Between the posts under a small drone we need a shelf for a radio modem, 25 x 34 mm and 6 g, which is stuck on top with an 18 mm square of foam tape centred at x 0, y 22. The shelf's top is drawn up against two 6 mm posts, at x -3, y 45 and at x 3, y -45, by 2.2 mm thread-forming screws from below, and it ties the posts together. Another deck crosses underneath, its top 4 mm below the posts' ends. The shelf must not short any wiring, and it comes off downward for service. Two a year.

The load is a few grams, so the shelf only has to be light, flat and insulating, and thin enough for the deck below. A strip of phenolic laminate, 1.5 mm thick, leaves 2.5 mm of the 4 mm free.

- **Width:** 32 mm, wider than the modem's 25.
- **Length:** 98 mm, which leaves 4 mm beyond each screw's centre.
- **Holes:** 2.6 mm, so the 2.2 mm screws pass freely and pull the strip against the posts. They sit 3 mm to either side of the centre line, as the posts do. The pattern is the same after half a turn, so the bare strip fits either way round.
- **Eye:** a 20 mm hole in the middle saves weight and ends 3 mm short of the tape.

It is routed from sheet in one go, with its corners rounded to 1.6 mm.

CAD program (OpenSCAD, mm):

```openscad
// Upper strip.

$fn = 96;

TAPPING_CLEAR = 2.6;
RISER_R = 45;
RISER_ASIDE = 3;  // each post stands so far beside the strip's long centre line
SHEET_T = 1.5;
CORNER_R = 1.6;
UPPER_EYE = 20;
UPPER_STRIP = [32, 98];
UPPER_STRIP_HOLES = [for (side = [1, -1]) [-side * RISER_ASIDE, side * RISER_R, TAPPING_CLEAR]];
eps = 0.01;

module outline() {
    difference() {
        offset(r = CORNER_R) offset(delta = -CORNER_R)
            square(UPPER_STRIP, center = true);
        circle(d = UPPER_EYE);
    }
}

difference() {
    linear_extrude(height = SHEET_T) outline();
    for (h = UPPER_STRIP_HOLES)
        translate([h[0], h[1], -eps])
            cylinder(d = h[2], h = SHEET_T + 2 * eps);
}
```
